We need 20,000 posts a year for a quadcopter frame. Four of them hold the top plate over the arm clamps.

The two faces it separates are 18 mm apart. An M3 screw enters 4.5 mm from below and another 5.5 mm from above, both on the post's axis. Screws are tightened to 0.9 N m, and the torque of the upper one can pass right through the post. The battery adds about 12 N of push.

The assembler spins the post onto its lower screw by hand, with no flats to look for. Wires and boards crowd round it, so stay within 8 mm diameter. Every gram counts, and the craft lands in wet grass.

Tightening, not the battery, is the real load here. At the waist the section is 4.6 mm outside and 3 mm inside the thread, and 0.9 N m twists it to 900 × 2.3 / 36 = 58 MPa. Aluminium 6061-T6 takes that easily at about a third of steel's weight.

The post is turned from bar, 18 mm long and 6 mm over its ends. Each end carries 4.5 mm of diamond knurl, 0.15 mm deep, for the fingers. Between them it narrows to save weight and leave room for wires.

A 2.5 mm hole runs right through, so both threads start from one drilling. Each is 7 mm deep, more than either screw needs. Both ends are alike, so the post cannot go in upside down. Aluminium does not rust in the wet, though against carbon it may still corrode: to be tested.

The part in FreeCAD (millimetres):

```python
"""Short standoff."""

import math
import FreeCAD as App
import Part
from FreeCAD import Vector

SHORT_L = 18
M3 = 3
M3_CORE = 2.5
KNURL_D, WAIST_D, END_CHAMFER = 6, 4.6, 0.3
SHORT_KNURL = 4.5
KNURL_TEETH, KNURL_RISE, KNURL_DEPTH = 14, 0.9, 0.15  # diamonds in a ring, the most from ring to ring, and their depth
KNURL_ROOT_D = KNURL_D - 2 * KNURL_DEPTH
WAIST_TAPER = 1.2
THREAD_DEPTH = 7


def diamond(rise):
    """One dent of the knurl, on the collar's +x side."""
    wires = []
    for radius, size in ((KNURL_D / 2 + 0.01, 0.85), (KNURL_ROOT_D / 2, 0.3)):
        across, along = size * math.pi * KNURL_D / KNURL_TEETH / 2, size * rise
        corners = [(across, 0), (0, along), (-across, 0), (0, -along), (across, 0)]
        wires.append(Part.makePolygon([Vector(radius, y, z) for y, z in corners]))
    return Part.makeLoft(wires, True, True)


length = SHORT_L
knurl = SHORT_KNURL

lower = [(KNURL_D / 2 - END_CHAMFER, 0), (KNURL_D / 2, END_CHAMFER), (KNURL_D / 2, knurl), (WAIST_D / 2, knurl + WAIST_TAPER)]
bore = [(M3 / 2 + END_CHAMFER, 0), (M3 / 2, END_CHAMFER), (M3 / 2, THREAD_DEPTH), (M3_CORE / 2, THREAD_DEPTH)]
outline = lower + [(r, length - z) for r, z in reversed(lower)]
outline += [(r, length - z) for r, z in bore] + bore[::-1]
profile = Part.makePolygon([Vector(r, 0, z) for r, z in outline + outline[:1]])
post = Part.Face(profile).revolve(Vector(0, 0, 0), Vector(0, 0, 1), 360)

count = math.ceil((knurl - END_CHAMFER) / KNURL_RISE)
rise = (knurl - END_CHAMFER) / count
rings = [(END_CHAMFER + k * rise, k * 180 / KNURL_TEETH) for k in range(1, count)]
dent = diamond(rise)
dents = []
for height, turn in rings:
    for z in (height, length - height):
        for i in range(KNURL_TEETH):
            angle = turn + i * 360 / KNURL_TEETH
            dents.append(dent.rotated(Vector(0, 0, 0), Vector(0, 0, 1), angle).translated(Vector(0, 0, z)))

result = post.cut(dents)
Part.show(result)
```
